We need the outer shell that covers the top and both sides of a benchtop centrifuge. Measure from the top face's front edge, at the centreline.

- Base, closing floor and rear: 391.4 mm wide, from 4 to 430 back. M4 threads 24, 215 and 406 back, 245 down, each side.
- Chamber mouth: 338 mm across, centred 227 back. A rubber ring grips its edge.
- Lid strikers: 3 mm wide, 20 front to back, passing down 150 either side, 20 back. The lock hangs there on M5 screws, 15 mm either side of each striker, and can pull up with 279 N.
- Hinges: M4 screws 120 and 142 either side, 414 back.
- Front panel: 395 x 258 mm, hung on two studs 160 either side, 19 down. Their necks are 6 mm across and 1.8 long, their heads 10 mm. It drops 7 mm into place.
- Earth lead: ring terminal on an M4 stud, welded inside the left side as seen from the front, 75 back, 178 down.

Wiped with 70% ethanol. 2,000 a year.

One sheet of 1.5 mm DC01 steel makes the top and both sides, laser cut, folded and powder coated against the wiping. At 2,000 a year that avoids a large moulding tool. The back and underside stay open, because the base closes them. Inside, the shell is 392 mm wide, so it drops over the base with 0.3 mm a side before paint.

Flanges 26 mm wide turn in round the front. The top one stiffens the deck's front, where the lock pulls with up to 279 N. The flanges are mitred where they meet, with a gap of 2.8 mm. At the mitre's outer end, a top flange 386 mm long would just touch the side flanges' corners, and normal folding error would make them collide. So it is 384 mm long, which leaves 1 mm at each side.

The striker slots are 6 x 26 mm, which leaves 1.5 mm at the faces and 3 mm at the ends. The front panel hangs in two keyholes: an 11 mm hole lets the 10 mm head in, and a 6.3 mm slot below it holds the neck. The 1.8 mm neck clears the painted sheet.

The earth stud is a separate part and isn't drawn here. It is welded on before coating and masked, because the coating insulates.

The part in OpenSCAD (millimetres):

```openscad
// Housing. Deck and sides, with mitred front flanges for the fascia.

$fn = 96;
eps = 0.01;

WIDTH = 395;
DEPTH = 430;
DECK = 268;
FOOT_H = 10;
HEIGHT = DECK - FOOT_H;
AXIS_Y = 227;  // the spindle, and the deck's opening round it
MOUTH_R = 169;
SKIN = 1.5;
FLANGE = 26;
CORNER_GAP = 1;  // keeps the top flange's ends off the side flanges' corners in folding
CLEAR_4 = 4.5;
CLEAR_5 = 5.5;
SIDE_SCREWS_Y = [24, 215, 406];
SIDE_SCREW_Z = 13;
FASCIA_STUDS = [for (x = [-160, 160]) [x, -19]];  // it hangs in two keyholes
FASCIA_LIFT = 7;
KEYHOLE = [11, 6.3];
HINGE_X = 131;
HINGE_PITCH = 22;
HINGE_FOOT_Y = 414;
STRIKER_X = 150;
STRIKER_Y = 20;
STRIKER_W = 20;
LOCK_SCREW_X = 15;
SIDES = [-1, 1];

function hinge_holes(y) = [for (s = SIDES, t = SIDES) [s * HINGE_X + t * HINGE_PITCH / 2, y]];

LOCK_SCREWS = [for (s = SIDES, t = SIDES) [s * STRIKER_X + t * LOCK_SCREW_X, STRIKER_Y]];

bend = 2 * SKIN;
half = WIDTH / 2;
relief = bend + SKIN;

function arc(c, r, from, to, n = 24) =
    [for (i = [0:n]) let (a = from + (to - from) * i / n) c + r * [cos(a), sin(a)]];

// The section of a bent sheet: outer corner at the origin, legs along +x and +y.
module strip(a, b) {
    polygon(concat(
        [[a, 0], [a, SKIN]],
        arc([bend, bend], bend - SKIN, 270, 180),
        [[SKIN, b], [0, b]],
        arc([bend, bend], bend, 180, 270)
    ));
}

module both_sides() {
    children();
    mirror([1, 0, 0]) children();
}

module side_flanges() {
    translate([0, 0, -HEIGHT])
        linear_extrude(HEIGHT - relief)
            both_sides()
                translate([half, 0]) mirror([1, 0]) strip(FLANGE, FLANGE);
}

module top_flange() {
    rotate([90, 0, 90])
        linear_extrude(2 * (half - relief - CORNER_GAP), center = true)
            mirror([0, 1]) strip(FLANGE, FLANGE);
}

// The gap between the flanges, 0.01 wider so that the cut passes the side flanges' ends.
module mitres() {
    rotate([90, 0, 0])
        linear_extrude(2 * (SKIN + eps), center = true)
            both_sides()
                offset(delta = eps)
                    polygon([
                        [half - relief, -relief],
                        [half - relief, -relief - 2],
                        [half - FLANGE, -FLANGE - 2],
                        [half - FLANGE - 2, -FLANGE],
                        [half - relief - 2, -relief]
                    ]);
}

module deck_and_sides() {
    translate([0, DEPTH, 0])
        rotate([90, 0, 0])
            linear_extrude(DEPTH - relief)
                both_sides()
                    translate([-half, 0]) mirror([0, 1]) strip(half + eps, HEIGHT);
}

module deck_holes() {
    translate([0, 0, -SKIN - eps])
        linear_extrude(SKIN + 2 * eps) {
            translate([0, AXIS_Y]) circle(MOUTH_R, $fn = 360);
            for (s = SIDES)
                translate([s * STRIKER_X, STRIKER_Y])
                    offset(r = 1) square([6 - 2, STRIKER_W + 6 - 2], center = true);
            for (p = LOCK_SCREWS)
                translate(p) circle(d = CLEAR_5);
            for (p = hinge_holes(HINGE_FOOT_Y))
                translate(p) circle(d = CLEAR_4);
        }
}

module keyholes() {
    rotate([90, 0, 0])
        linear_extrude(2 * (SKIN + eps), center = true)
            for (p = FASCIA_STUDS)
                translate(p) {
                    hull()
                        for (y = [0, FASCIA_LIFT])
                            translate([0, y]) circle(d = KEYHOLE[1]);
                    translate([0, FASCIA_LIFT]) circle(d = KEYHOLE[0]);
                }
}

module side_holes() {
    for (y = SIDE_SCREWS_Y)
        translate([0, y, SIDE_SCREW_Z - HEIGHT])
            rotate([0, 90, 0])
                cylinder(d = CLEAR_4, h = 2 * WIDTH, center = true);
}

difference() {
    union() {
        difference() {
            union() {
                side_flanges();
                top_flange();
            }
            mitres();
        }
        deck_and_sides();
    }
    deck_holes();
    keyholes();
    side_holes();
}
```
